We need the small gear that sits on the motor of a solar toy car. All distances are from the motor's front face, outward along its shaft.

- The shaft is plain, 1.0 mm in diameter, and ends at 7 mm. A boss on the motor stands out 0.4 mm.
- The mating gear has 38 teeth, module 0.5, 20° pressure angle, and a 20.2 mm tip diameter. Its teeth lie between 3.1 and 4.6 mm.
- The gear floats 0.35 mm either way along its axle, and the motor may creep a little along its own axis. The full tooth width should stay engaged.
- The reduction is 4.75. Centre distance varies between 11.5 and 11.9 mm.
- A wheel rim turns at 8.6 mm; do not reach past the shaft's end.
- Stall torque is 0.15 mN·m. The gears run dry.
- The factory presses the part on; 200,000 a year.

Thirty-eight teeth at 4.75 leave 8 here. So few teeth have weak, undercut roots, so I shift the profile outward by 0.3 module and carry the tips to 5.2 mm. Below the base circle the flanks are relieved to clear the long teeth of the mate. The root radius of 1.35 mm leaves 0.8 mm of wall over the bore.

The teeth run the full 5 mm length, with no hub. Pressed on flush with the shaft's end, the pinion spans 2 to 7 mm. That covers the gear with 1.1 mm to spare on the motor side and 2.4 mm on the other, more than the axle's float.

Acetal runs without grease and moulds teeth this small. Six crush ribs, 0.9 mm across in a 1.05 mm bore, grip the shaft and take up moulding scatter. At stall they must hold only 0.15 mN·m / 0.5 mm = 0.3 N. A lead-in at each end starts the shaft.

The model, in CadQuery:

```python
"""Pinion. Its end toward the motor lies on z = 0, which is 2 mm out from the motor's front face; +z points outward along the shaft."""

from math import acos, cos, degrees, pi, radians, sin, tan
import cadquery as cq

CRUSH_RIBS, CRUSH_SHARE = 6, 0.25  # the ribs take only this share of the bore's round, so that they crush as the piece is pressed on
MODULE, PRESSURE_ANGLE = 0.5, 20
DEDENDUM, TOOTH_THINNING, ROOT_ROUND, UNDERCUT = 0.8, 0.08, 0.25, 0.05
PINION_TEETH, PINION_D, PINION_L, PINION_SHIFT = 8, 5.2, 5, 0.3
PINION_BORE_D, PINION_GRIP_D, PINION_LEAD = 1.05, 0.9, 0.2


def polar(r, angle):
    return r * cos(radians(angle)), r * sin(radians(angle))


def ribbed_bore(bore_d, grip_d, length):
    """A push-on bore with a moulded straight knurl: its ribs crush, and so take up the moulding's scatter without splitting the hub."""
    groove_w = grip_d * sin(pi * (1 - CRUSH_SHARE) / CRUSH_RIBS)
    groove = cq.Workplane("XY").center(bore_d / 2, 0).rect(bore_d / 2, groove_w).extrude(length)
    bore = cq.Workplane("XY").circle(grip_d / 2).extrude(length)
    for k in range(CRUSH_RIBS):
        bore = bore.union(groove.rotate((0, 0, 0), (0, 0, 1), k * 360 / CRUSH_RIBS))
    return bore.intersect(cq.Workplane("XY").circle(bore_d / 2).extrude(length))


def push_bore(bore_d, grip_d, length, lead):
    """A ribbed bore along z with a lead-in at both mouths."""
    r = grip_d / 2
    leads = (
        cq.Workplane("XZ")
        .polyline([(0, 0), (r + lead, 0), (0, r + lead)]).close()
        .polyline([(0, length), (0, length - r - lead), (r + lead, length)]).close()
        .revolve(360, (0, 0, 0), (0, 1, 0))
    )
    return ribbed_bore(bore_d, grip_d, length).union(leads)


def spur_outline(teeth, outside_d, shift=0):
    """Involute teeth with round roots, the first on +x; under the base circle the flanks are undercut, to clear the tips of the mate."""
    pressure = radians(PRESSURE_ANGLE)
    pitch_r = MODULE * teeth / 2
    base_r, root_r, tip_r = pitch_r * cos(pressure), pitch_r + MODULE * shift - DEDENDUM, outside_d / 2
    thickness = MODULE * (pi / 2 + 2 * shift * tan(pressure)) - TOOTH_THINNING

    def half_angle(r):
        roll = acos(min(base_r / r, 1))
        return degrees(thickness / 2 / pitch_r + tan(pressure) - pressure - tan(roll) + roll)

    fillet_r = root_r + ROOT_ROUND
    start_r = max(base_r, fillet_r)
    neck = half_angle(start_r) - (degrees(UNDERCUT / fillet_r) if fillet_r < start_r else 0)
    radii = [start_r + (tip_r - start_r) * (k / 5) ** 1.5 for k in range(6)]
    outline = cq.Workplane("XY").moveTo(*polar(fillet_r, -neck))
    for tooth in range(teeth):
        at, step = tooth * 360 / teeth, 360 / teeth
        if fillet_r < start_r:
            outline = outline.lineTo(*polar(start_r, at - half_angle(start_r)))
        outline = (
            outline
            .spline([polar(r, at - half_angle(r)) for r in radii[1:]], includeCurrent=True)
            .threePointArc(polar(tip_r, at), polar(tip_r, at + half_angle(tip_r)))
            .spline([polar(r, at + half_angle(r)) for r in radii[-2::-1]], includeCurrent=True)
        )
        if fillet_r < start_r:
            outline = outline.lineTo(*polar(fillet_r, at + neck))
        outline = outline.threePointArc(polar(root_r, at + step / 2), polar(fillet_r, at + step - neck))
    return outline.close()


teeth, bore = spur_outline(PINION_TEETH, PINION_D, PINION_SHIFT), push_bore(PINION_BORE_D, PINION_GRIP_D, PINION_L, PINION_LEAD)
pinion = teeth.extrude(PINION_L).cut(bore)

result = pinion
```
